Our underwater lamp has a thick clear window that simply drops into the front of its round body. It needs a part to keep it there, and one that comes off when the lamp is serviced.

Datum is the body's front face. The window is 109.8 mm across, 20 mm thick and flush with that face; it seals on its own rim. The body's outside carries a male thread, 118 mm by 1.5 mm pitch, over the first 10 mm behind the face. Light leaves a set of reflectors 94 mm across, about 20 mm behind the face, and should not be cut off.

Under water the pressure holds the window in. On deck, warm air inside can push it out with about 100 N. A frame post stands 78 mm from the lamp's axis. The lamp is used in fresh water, and we build one a year.

The window seals itself, so this part only has to resist 100 N outward and needs no seal of its own. A threaded ring does that, turned from thick 6061 tube.

A 4 mm lip lies over the front. Its 104 mm opening overlaps the window by 2.9 mm all round and leaves 5 mm beyond the reflectors' edge on each side. A 2 mm chamfer opens it further for the outer rays. In shear the lip carries 100 N on π × 110 × 4 = 1380 mm², under 0.1 MPa.

The ring reaches 10 mm back over the body. Of that, 6.85 mm is thread, about four and a half turns, and the rest is a relief for the threading tool behind the lip. The outside is 130 mm, which leaves 6 mm of wall over the thread and keeps the ring 13 mm clear of the post sideways. It is smooth, so a strap wrench is needed if it sticks.

The part in build123d (millimetres):

```python
"""Lamp bezel. z = 0 is the back of the lamp's body, whose front face is at z = 56; the light leaves toward +Z."""

from build123d import *

LEAD_IN = 0.5
LAMP_D = 130
LAMP_L = 60
LAMP_BARREL = 118
BEZEL_L = 14
BEZEL_LIP = 4
BEZEL_BORE = 104


def half_section(steps):
    """The face between the axis and a run of (diameter, z) points, for a revolve about Z."""
    with BuildSketch(Plane.XZ) as sketch:
        with BuildLine():
            Polyline(*dict.fromkeys([(0, steps[0][1]), *((d / 2, z) for d, z in steps), (0, steps[-1][1])]), close=True)
        make_face()
    return sketch.sketch


def barrel(d, z0, z1, edge=LEAD_IN):
    """A plain diameter with both edges broken."""
    return [(d - 2 * edge, z0), (d, z0 + edge), (d, z1 - edge), (d - 2 * edge, z1)]


def mouth(d, z, way, edge=LEAD_IN):
    """The lead-in of a bore that begins at z and runs that way."""
    return [(d + 2 * edge, z), (d, z + way * edge)]


LAMP_FRONT = LAMP_L - BEZEL_LIP
BEZEL_AT = LAMP_L - BEZEL_L

relief = LAMP_FRONT - 3.15
with BuildPart() as part:
    revolve(half_section(barrel(LAMP_D, BEZEL_AT, LAMP_L, 1)), Axis.Z)
    revolve(half_section([(LAMP_BARREL, BEZEL_AT), (LAMP_BARREL, relief), (LAMP_BARREL + 0.6, relief), (LAMP_BARREL + 0.6, LAMP_FRONT), (BEZEL_BORE, LAMP_FRONT),
                          *mouth(BEZEL_BORE, LAMP_L, -1, 2)[::-1]]), Axis.Z, mode=Mode.SUBTRACT)

result = part.part
```
